- Closes the back of a grinding fixture's upright and holds the spindle's rear bearing in line with the front one, which sits in the upright.
- Datum: the upright's ground back face, on the spindle's axis. Plus is rearward.
- Upright: seat 82 mm in diameter, 7 mm deep; four M4 threads, 8 mm deep, evenly spaced on a 90 mm circle.
- Bearing: 55 mm outside diameter, from −3 to +10 mm. Its preload pushes the outer ring forward.
- Turning parts: a 42 mm hub ends at −6 mm, and a 38 mm spacer fills the space to the bearing. A 54.5 mm shield at +11 to +14 mm needs a close bore round it.
- Room: a 10 mm pin slides out of the back face, 56.5 mm from the axis.
- Load: 280 N radially at the bearing.
- Coolant and grit outside. It must come off without prising.
- 1,000 a year.

Alignment decides this part. The spigot is 82.003 mm for the 82 mm seat, so it goes in without play. It is 6 mm long in a 7 mm seat, so the flange meets the upright first. The four 4.5 mm screw holes only clamp.

The bearing's bore runs 17 mm deep from the rear: 13 mm for the bearing and 4 mm to surround the shield. It ends at a 3 mm shoulder, which takes the preload on the outer ring. The shoulder's 48 mm opening clears the hub and spacer.

Spigot, flange, bearing seat and shoulder are ground in one holding, so they share one axis. The load is small: 280 N / (55 × 13 mm) = 0.4 MPa, so turned C45 serves without hardening.

A tight spigot gives nothing to pull on, so two M4 threads in the flange take jacking screws. The 98 mm flange passes the sliding pin by 2.5 mm.

CAD program (CadQuery, mm):

```python
"""Rear cover."""

import cadquery as cq

EDGE = 0.5  # usual chamfer
PUSH_GRIP = 0.003
CLEAR = {3: 3.4, 4: 4.5, 5: 5.5, 6: 6.6, 8: 9}  # by thread size
UPRIGHT_T = 40
SHOULDER_D = 48
SEAT_D = 82
BEARING_OD = 55
BEARING_W = 13
HOUSING_D = BEARING_OD - PUSH_GRIP
HUB_L = 21
SHIELD_T = 4
SPACER_T = 3  # ground to the depth from the cover's shoulder to the hub, measured on each fixture, which gives the pair its preload
HUB_Z = BEARING_W
SPACER_Z = HUB_Z + HUB_L
REAR_BEARING_Z = SPACER_Z + SPACER_T
SHIELD_Z = REAR_BEARING_Z + BEARING_W
NUT_Z = SHIELD_Z + SHIELD_T
COVER_D, COVER_T, COVER_SPIGOT, COVER_BOSS = 98, 4, 6, 66
COVER_M = 4
COVER_CIRCLE = 90
COVER_FIT = SEAT_D + PUSH_GRIP  # no play, so that the bearings stay in line
COVER_JACKS = [(side * COVER_CIRCLE / 2, 0) for side in (-1, 1)]  # tapped, to lift it off

seat, end = REAR_BEARING_Z - UPRIGHT_T, NUT_Z - UPRIGHT_T
cover = (
    cq.Workplane("XY")
    .circle(COVER_D / 2)
    .extrude(COVER_T)
    .faces(">Z")
    .edges()
    .chamfer(EDGE)
    .faces("<Z")
    .workplane()
    .circle(COVER_FIT / 2)
    .extrude(COVER_SPIGOT)
    .faces("<Z")
    .edges()
    .chamfer(EDGE)
    .faces(">Z")
    .workplane()
    .circle(COVER_BOSS / 2)
    .extrude(end - COVER_T)
    .faces(">Z")
    .edges()
    .chamfer(2 * EDGE)
)
cover = (
    cover.faces(">Z")
    .workplane()
    .cboreHole(SHOULDER_D, HOUSING_D, end - seat)
    .faces(">Z")
    .edges(cq.selectors.RadiusNthSelector(0))
    .chamfer(EDGE)
)
cover = (
    cover.faces(">Z")
    .workplane()
    .polarArray(COVER_CIRCLE / 2, 45, 360, 4)
    .hole(CLEAR[COVER_M])
    .faces(">Z")
    .workplane()
    .pushPoints(COVER_JACKS)
    .hole(COVER_M)
)

result = cover
```
